A lift-off grill plate rests on two of these, and each must keep it from sliding sideways while letting it lift straight up. From the plate's middle, the part crosses a 28 mm wide stainless strip at x = 0, y = 92 and is joined to its top. It leaves the plate through notches 7 mm wide in the side walls, at x = ±104 (outer faces) and y = 82. The walls are 1.5 mm thick. Nothing may reach past x = ±113, the edge of this half of the grill. The load is 35 N downward at either notch, near a heater. With four to a grill, 240,000 are made a year.

The load acts 90 mm from the strip's edge, so the bending moment is 35 × 90 = 3,150 N·mm. In 5 mm round wire that gives 257 MPa. Soft 304 would yield, but cold-drawn 304 wire holds, stands the heat and welds to the strip. At 4 mm the stress would be 500 MPa and the sag more than double.

The wire is cranked 10 mm at 45° near each end. This brings the ends to the notches at y = 82 while the middle lies on the strip at y = 92. The cranks start just inside the plate's walls and can't pass the notches, so the plate stays in place without any other stop.

The rod is 223 mm long, 7.5 mm beyond the plate at each end. Its ends are chamfered 0.5 mm. It is straightened, bent and cut from coil.

The model, in OpenSCAD:

```openscad
/*
Cross rod. The cranks can't pass the plate's notches, so the plate can't slide off along the rods.

Here y = 0 is the line of the notches, 82 from the plate's middle, and z = 0 is the axis of the wire.
*/

$fn = 96;

ROD_D = 5;
ROD_L = 223;
// each rod is cranked at 45 degrees inside the skirt
CRANK_X = 98;
CRANK = 10;
CRANK_R = 7.5;
CHAMFER = 0.5;
eps = 0.01;

t = CRANK_R * tan(22.5);  // from a bend's corner to the ends of its arc
top_x = CRANK_X - CRANK;

// 45 degrees of bent wire about the origin, from the angle a on
module bend(a) {
    rotate(a)
        rotate_extrude(angle = 45)
            translate([CRANK_R, 0])
                circle(d = ROD_D);
}

// straight wire along z, chamfered at its far end
module rod_end(l) {
    hull() {
        cylinder(h = l - CHAMFER, d = ROD_D);
        cylinder(h = l, d = ROD_D - 2 * CHAMFER);
    }
}

module crank() {
    translate([top_x - t, CRANK - CRANK_R, 0])
        bend(45);

    translate([CRANK_X - CRANK / 2, CRANK / 2, 0])
        rotate([0, 90, -45])
            cylinder(h = CRANK * sqrt(2) - 2 * t + 2 * eps, d = ROD_D, center = true);

    translate([CRANK_X + t, CRANK_R, 0])
        bend(-135);

    translate([CRANK_X + t - eps, 0, 0])
        rotate([0, 90, 0])
            rod_end(ROD_L / 2 - CRANK_X - t + eps);
}

union() {
    translate([0, CRANK, 0])
        rotate([0, 90, 0])
            cylinder(h = 2 * (top_x - t + eps), d = ROD_D, center = true);

    crank();
    mirror([1, 0, 0])
        crank();
}
```
